Two equal gear steps in a clockwork speed up a fan. Each step has a wheel that drives a pinion of 16 teeth, module 0.3, shifted by +0.2. One pinion is hardened steel, the other brass. The axes are 6.3 mm apart, and each step must give 1.625 to 1.

The wheel sits fast on a steel arbor of 2.02 mm diameter, against a shoulder that is 2.4 mm across in one place and wider in the other. Measured up from that shoulder, the pinion's teeth reach from -0.2 to at least 1.2 mm. In one of the two places another piece turns on the same arbor from 2.55 mm upward, and must not be touched.

The harder-worked wheel passes on 4.1 N mm at 232 rpm; the other turns at 377 rpm with less. Both must run true and quietly, since people listen to the music box nearby. 600 a year in all, the same wheel for both steps.

16 × 1.625 gives 26 teeth. A shift of -0.2 balances the pinion's +0.2 and keeps the 6.3 mm between the axes.

The force on a tooth is 4.1/3.9 = 1.1 N, so a rim 0.8 mm thick is enough. It starts at the shoulder and stays 0.4 mm inside the pinion's upper end.

A bore only 0.8 mm long would let the wheel wobble. I therefore add a hub 3.4 mm across, which brings the bore to 2.5 mm, longer than the arbor is thick, and still stops 0.05 mm before the piece above. The bore is reamed to 2 mm and grips the arbor by 0.02 mm. A lead-in on the wheel's face starts it straight. It is only 0.1 mm deep and 2.2 mm wide at its mouth, so that a flat ring 0.1 mm wide still sits on the 2.4 mm shoulder. A lead-in 0.3 mm deep would open to 2.6 mm, wider than that shoulder: there the wheel would slip 0.1 mm over the shoulder's edge, with no flat seat to hold it true.

The blank is turned and then hobbed. Free-cutting brass runs quietly on the steel pinion, and the load is light enough for the brass one too.

The model, in CadQuery:

```python
"""Back wheel."""

import math
import cadquery as cq


def polar(radius, angle, centre=(0, 0)):
    return (centre[0] + radius * math.cos(math.radians(angle)), centre[1] + radius * math.sin(math.radians(angle)))


SEAT = 2
LEAD_IN = 0.1  # its mouth, 2.2 across, stays within the arbor's 2.4 shoulder
BACKLASH = 0.03
BACK_MESH = (0.3, 26, 16, 0.2)
BACK_HUB = (3.4, 2.5)
WHEEL_T = 0.8


def gear(module, teeth, shift=0.0):
    """Involute teeth of 20 degrees, one of them on the x axis."""
    pressure, pitch = math.radians(20), module * teeth / 2
    base, tip, root = pitch * math.cos(pressure), pitch + module * (1 + shift), pitch - module * (1.25 - shift)

    def half(r):
        roll = math.acos(min(base / r, 1))
        return math.degrees((math.pi / 2 + 2 * shift * math.tan(pressure)) / teeth - BACKLASH / 2 / pitch + math.tan(pressure) - pressure - math.tan(roll) + roll)

    middle = (root + tip) / 2
    profile = cq.Workplane("XY").moveTo(*polar(root, -half(root)))
    for k in range(teeth):
        at = 360 * k / teeth
        profile = (
            profile.threePointArc(polar(middle, at - half(middle)), polar(tip, at - half(tip)))
            .lineTo(*polar(tip, at + half(tip)))
            .threePointArc(polar(middle, at + half(middle)), polar(root, at + half(root)))
        )
        if k < teeth - 1:
            profile = profile.lineTo(*polar(root, at + 360 / teeth - half(root)))
    return profile.close()


hub = cq.Workplane("XY").circle(BACK_HUB[0] / 2).extrude(BACK_HUB[1]).faces(">Z").edges().chamfer(0.02)
lead_in = cq.Workplane(obj=cq.Solid.makeCone(SEAT / 2 + LEAD_IN, SEAT / 2 - LEAD_IN, 2 * LEAD_IN))

result = (
    gear(BACK_MESH[0], BACK_MESH[1], -BACK_MESH[3])
    .extrude(WHEEL_T)
    .union(hub)
    .faces(">Z")
    .workplane(origin=(0, 0, 0))
    .hole(SEAT)
    .cut(lead_in)
)
```
